A belly opening from x −186 to 63, up to z 297, weakens the drone's thin pod (millimetres, x forward, y from the centreline, z from the ground). One stiffener on each side, bonded to the inside of the wall, has to carry the load past it: about 300 N, pull or push.

It runs from the frame face at x −207 to the one at x 401. The frames at x 84 and 246 are notched for a section 10 wide and 4 high with its underside at z 302; the frame at x −7 ends just above it. At z 302 the wall's inner face lies at about y 99 at x −200, 103 at 0, 106 at 200 and 108 at 400; it leans out, and at z 306 lies nearly 4 mm further from the centreline.

The bay sees petrol vapour and damp. Two per aircraft, 300 a year; one shape for both sides would help.

300 N on a 10 × 4 mm section is 7.5 MPa, which plywood carries easily, and the glue to the wall keeps such a slender strip from buckling. Plywood is also light and bonds well; varnish keeps damp and vapour out.

The wall is not straight: it widens by some 10 mm over the length, with a slight bow. I cut the strip from 4 mm sheet by laser to that curve, so it lies on the wall without being sprung into place. The outer edge follows the narrower of the wall's widths at the strip's two faces, so its lower edge meets the wall. The wall leans out at about 45°, and a fillet of adhesive fills the wedge that is left, nearly 4 mm wide at the top.

The inner edge runs parallel, 10 mm in, to suit the notches. Each end stops 0.15 mm short of its frame for glue. The piece is flat, so turned over it serves the other side.

The model, in FreeCAD:

```python
"""Lower longeron, as it lies on the left. X and Y are the aircraft's; Z = 0 is its underside, 302 above the ground."""

import FreeCAD as App
import Part
from FreeCAD import Vector
from math import atan2, cos, radians, sin, tan

LEFT, RIGHT = 1, -1
UPPER, LOWER = 1, -1
BOND = 0.15  # epoxy line
SEAM = 0.08  # glue gap between the strip's outer edge and the wall
POD_ROWS = [
    (-500, 97, 303, 464), (-400, 110, 289, 479), (-300, 118, 281, 486), (-200, 122, 276, 488),
    (-100, 124, 274, 489), (0, 125, 273, 488), (100, 126, 272, 489), (200, 127, 272, 496),
    (300, 129, 272, 510), (400, 130, 272, 525), (500, 130, 273, 535), (600, 128, 275, 535),
    (700, 122, 280, 524), (800, 110, 290, 502), (880, 93, 303, 475), (945, 70, 320, 445),
    (990, 44, 338, 415), (1012, 22, 354, 392), (1020, 7, 365, 376),
]
POD_WIDEST_Z = 370
POD_FULLNESS = {UPPER: 0.62, LOWER: 0.74}  # 0.55 is an ellipse
POD_DRAFT = 1.5
POD_WALL = 0.8
HATCH_Z = 440
BELLY_Z = 296
SEAL_GAP = 2
SILLS = {
    "Hatch rear sill": (110, 134, (124, 95), UPPER), "Hatch front sill": (633, 660, (643, 108), UPPER),
    "Belly rear sill": (-195, -168, (-176, 50), LOWER), "Belly front sill": (45, 72, (53, 50), LOWER),
}
FRAMES = {
    "Firewall": (-480, 4), "Rear frame": (-213, 6), "Main frame": (-7, 6), "Bay frame": (84, 3),
    "Avionics frame": (246, 3), "Leg frame": (401, 6), "Nose frame": (665, 3), "Pack frame": (850, 3),
}
LONGERON = (10, 4)
LONGERONS = {
    "Lower longeron": (sum(FRAMES["Rear frame"]), FRAMES["Leg frame"][0], BELLY_Z + 6),
    "Upper longeron": (FRAMES["Firewall"][0], FRAMES["Avionics frame"][0], 418.5),
    "Hatch longeron": (SILLS["Hatch rear sill"][1], SILLS["Hatch front sill"][0], HATCH_Z - SEAL_GAP - LONGERON[1]),
}


def quarter(half, end):
    """Bezier points (y, z) of a quarter section, from the crown or keel to the widest line."""
    way = UPPER if end > POD_WIDEST_Z else LOWER
    full = POD_FULLNESS[way]
    return [(0, end), (full * half, end - way * full * half * tan(radians(POD_DRAFT))),
            (half, POD_WIDEST_Z + full * (end - POD_WIDEST_Z)), (half, POD_WIDEST_Z)]


def pod_section(x, half, keel, crown):
    edges = []
    for side, end, order in ((LEFT, keel, 1), (LEFT, crown, -1), (RIGHT, crown, 1), (RIGHT, keel, -1)):
        curve = Part.BezierCurve()
        curve.setPoles([Vector(x, side * y, z) for y, z in quarter(half, end)][::order])
        edges.append(curve.toShape())
    return Part.Wire(edges)


def pod_rows(inset):
    rows = []
    for k, (x, half, keel, crown) in enumerate(POD_ROWS):
        aft, ahead = POD_ROWS[max(k - 1, 0)], POD_ROWS[min(k + 1, len(POD_ROWS) - 1)]
        lean = atan2(aft[1] - ahead[1], ahead[0] - aft[0])
        step = inset * cos(lean)
        rows.append((x - inset * sin(lean), half - step, keel + step, crown - step))
    return rows


def hull(inset=0):
    """The pod as a solid, so far inside its skin."""
    return Part.makeLoft([pod_section(*row) for row in pod_rows(inset)], True, False, False, 8)


cavity = hull(POD_WALL)


def wall_at(x, z):
    """Y of the inside of the pod's left wall."""
    ray = Part.makeLine(Vector(x, 0, z), Vector(x, 200, z))
    return max(vertex.Y for vertex in cavity.common(ray).Vertexes)


def longeron_edge(name, x):
    """Y of a longeron's outer edge; a fillet of adhesive fills the wedge between it and the wall."""
    z = LONGERONS[name][2]
    return min(wall_at(x, z), wall_at(x, z + LONGERON[1])) - SEAM


def spline(points):
    curve = Part.BSplineCurve()
    curve.interpolate(points)
    return curve.toShape()


name = "Lower longeron"

aft, front, _ = LONGERONS[name]
stations = [aft + BOND + k * (front - aft - 2 * BOND) / 14 for k in range(15)]
outer = [Vector(x, longeron_edge(name, x), 0) for x in stations]
inner = [point - Vector(0, LONGERON[0], 0) for point in outer]
outline = Part.Wire([
    spline(inner),
    Part.makeLine(inner[-1], outer[-1]),
    spline(outer),
    Part.makeLine(outer[0], inner[0]),
])

result = Part.Face(outline).extrude(Vector(0, 0, LONGERON[1]))
Part.show(result)
```
